A plug-in power supply, 196.5 mm long and 86.4 wide, needs a tray that carries its circuit board and joins cover to front panel. In mm from its rear lower left corner (x forward, y right, z up; left and right as seen when facing the front panel), the board's underside lies at z 5 on six M3 clinch standoffs at x 10, 71.5 and 161, y 7.5 and 80, its film-covered edge leaves at the rear down to z 4.6, an M4 earth stud stands at x 178, y 34.4, and a 40 mm fan fills x 167.5 to 195.5, y 40 to 80 from z 0 up. The 0.8 cover forms top (z 38.5), left wall and rear grille. Its left wall has a 3 mm locating hole at x 6.2, z 20.8 and a slot for a floor tab at x 183.6 to 190.7, up to z 1.2; it has M3 threads inside the right wall at x 12, 72 and 158, z 31.5; its grille has a tab at each side, x 0 to 0.8 and z 7.2 to 15.2, the left one starting at y 1.1 and the right one ending at y 86.4; the panel has M3 threads at x 189.3, above the floor at y 20 and inside the right wall at z 19.25, and brings a 150 N pull; 60,000 a year.

Floor and right wall are one bent sheet of galvanised DX51D, 1.0 thick to hold the clinched standoffs. A progressive die suits the volume and asks for bend radii of one thickness.

- **Left side:** a kerb 7 high stands 0.8 in from the edge, so the cover's wall laps outside it and stays flush. At the rear it rises to an ear at z 25, whose conical dimple enters the cover's 3 mm hole and locates it without a screw.
- **Right wall:** four countersinks take the M3 screws, so no head rubs in the bay. A fifth is in the floor.
- **Rear:** a lip stiffens the floor's edge and ends at z 4.4, 0.2 under the film on the board.
- **Front:** the floor is cut away round the fan with 0.4 play. A shelf bent in from the right wall closes the top beside it.

If one panel screw took the full pull, it would see 150 / 5.03 = 30 MPa.

The part in OpenSCAD (millimetres):

```openscad
// Base. Floor and right wall, with a kerb and a dimpled ear inside the cover's left wall.

$fn = 96;
eps = 0.01;

LENGTH = 196.5;
WIDTH = 86.4;
HEIGHT = 38.5;
T = 0.8;  // cover; the case's bends have an inside radius of one thickness
BASE_T = 1.0;  // for the clinched standoffs and the handle
PANEL_T = 1.0;
RELIEF = 1.0;
FRONT = LENGTH - PANEL_T;
FAR = WIDTH - BASE_T;
FLOOR_TAB = [183.8, 190.5];
DIMPLE_AT = [6.2, 20.8];
DIMPLE_TOP = 1.2;
GRILLE_TAB = 8;
LIP_FOOT = 27.5;
KERB = 7;
EAR = [10.5, 25];
EAR_R = 1.5;
SINK_D = 5.6;
SINK_HOLE = 4.4;
FLOOR_SCREW = [189.3, 20];
EAR_SCREW = [189.3, HEIGHT / 2];
LIP_SCREWS = [for (x = [12, 72, 158]) [x, 31.5]];
FAN = 40;
FAN_DEPTH = 28;
FAN_Y = 60;
FAN_GAP = 0.4;
FAN_X = FRONT - FAN_DEPTH;
FAN_NEAR = FAN_Y - FAN / 2 - FAN_GAP;
FAN_FAR = FAN_Y + FAN / 2 + FAN_GAP;
STUD_AT = [178, 34.4];
STUD_D = 4;
BOARD_T = 1.6;
BOARD_Z = 5;
BOARD_TOP = BOARD_Z + BOARD_T;
STANDOFFS = [for (x = [10, 71.5, 161], y = [7.5, 80]) [x, y]];
STANDOFF_D = 4.2;
LINER_T = 0.4;
STRIP_PLAY = 0.2;
REAR_LIP = BOARD_Z - LINER_T - STRIP_PLAY;
GRILLE_FOOT = BOARD_TOP + LINER_T + STRIP_PLAY;

t = BASE_T;
kerb_end = FLOOR_TAB[0] - 3;
shelf = [FAN_X + 0.5, FRONT - 0.1];

// Points of a quarter turn about c
function arc(c, r, from, to) =
    let (n = $fn / 4)
    [for (i = [0 : n]) let (a = from + (to - from) * i / n) c + r * [cos(a), sin(a)]];

module block(x0, x1, y0, y1, z0, z1) {
    translate([x0, y0, z0]) cube([x1 - x0, y1 - y0, z1 - z0]);
}

// Floor with both walls, bent from one sheet
module sheet() {
    rotate([90, 0, 90])
        linear_extrude(LENGTH)
            polygon(concat(
                [[T, EAR[1]]],
                arc([T + 2 * t, 2 * t], 2 * t, 180, 270),
                arc([WIDTH - 2 * t, 2 * t], 2 * t, 270, 360),
                [[WIDTH, HEIGHT - 2 * t], [FAR, HEIGHT - 2 * t]],
                arc([FAR - t, 2 * t], t, 360, 270),
                arc([T + 2 * t, 2 * t], t, 270, 180),
                [[T + t, EAR[1]]]
            ));
}

// Clears the left wall above the kerb, and rounds the ear's corner and foot
module ear_cut() {
    translate([0, T + t + eps, 0])
        rotate([90, 0, 0])
            linear_extrude(T + t + 2 * eps)
                polygon(concat(
                    [[EAR[0] - EAR_R, EAR[1] + 1]],
                    arc([EAR[0] - EAR_R, EAR[1] - EAR_R], EAR_R, 90, 0),
                    arc([EAR[0] + EAR_R, KERB + EAR_R], EAR_R, 180, 270),
                    [[LENGTH + 1, KERB], [LENGTH + 1, EAR[1] + 1]]
                ));
}

module top_lip() {
    translate([shelf[0], 0, 0])
        rotate([90, 0, 90])
            linear_extrude(shelf[1] - shelf[0])
                polygon(concat(
                    [[WIDTH, LIP_FOOT]],
                    arc([WIDTH - 2 * t, HEIGHT - 2 * t], 2 * t, 0, 90),
                    [[FAN_FAR, HEIGHT], [FAN_FAR, HEIGHT - t]],
                    arc([FAR - t, HEIGHT - 2 * t], t, 90, 0),
                    [[FAR, LIP_FOOT]]
                ));
}

// The floor runs out flat at the front, with a tab in the cover's left wall
module front_floor() {
    block(kerb_end + RELIEF, LENGTH - 3, T, T + 3 * t + eps, 0, t);
    block(FLOOR_TAB[0], FLOOR_TAB[1], 0, T + eps, 0, t);
}

// Rear lip under the card edge
module rear_lip() {
    translate([0, FAR - t - RELIEF, 0])
        rotate([90, 0, 0])
            linear_extrude(FAR - 3 * t - RELIEF - T)
                polygon(concat(
                    [[3 * t + eps, 0]],
                    arc([2 * t, 2 * t], 2 * t, 270, 180),
                    [[0, REAR_LIP], [t, REAR_LIP]],
                    arc([2 * t, 2 * t], t, 180, 270),
                    [[3 * t + eps, t]]
                ));
}

module dimple() {
    translate([DIMPLE_AT[0], T + eps, DIMPLE_AT[1]])
        rotate([90, 0, 0])
            cylinder(h = T + eps, r1 = DIMPLE_TOP / 2 + T + eps, r2 = DIMPLE_TOP / 2);
}

module floor_hole(d) {
    translate([0, 0, -eps]) cylinder(h = t + 2 * eps, d = d);
}

// Countersunk 90 degree screw hole, from its face at z = 0 up
module sink() {
    rotate_extrude()
        polygon([
            [0, -eps],
            [SINK_D / 2 + eps, -eps],
            [SINK_HOLE / 2, (SINK_D - SINK_HOLE) / 2],
            [SINK_HOLE / 2, t + eps],
            [0, t + eps]
        ]);
}

module base() {
    difference() {
        union() {
            difference() {
                sheet();
                ear_cut();
                block(kerb_end, LENGTH + eps, -eps, T + 3 * t, -eps, HEIGHT);
                // Room for the rear lip; the ear reaches back over it
                block(-eps, 3 * t, -eps, FAR - t, -eps, KERB);
                block(-eps, T, -eps, FAR - t, -eps, HEIGHT);
            }
            top_lip();
            front_floor();
            rear_lip();
            dimple();
        }

        block(FAN_X - FAN_GAP, LENGTH + eps, FAN_NEAR, FAN_FAR, -eps, t + eps);

        // The grille's two tabs bear on the ear and in a notch of the right wall
        block(-eps, T, FAR - eps, WIDTH + eps, GRILLE_FOOT - 0.3, GRILLE_FOOT + GRILLE_TAB + 0.3);

        translate([0, t, 0]) dimple();

        for (p = STANDOFFS) translate(p) floor_hole(STANDOFF_D);
        translate(STUD_AT) floor_hole(STUD_D);

        translate(FLOOR_SCREW) sink();
        for (p = concat(LIP_SCREWS, [EAR_SCREW]))
            translate([p[0], WIDTH, p[1]]) rotate([90, 0, 0]) sink();
    }
}

base();
```
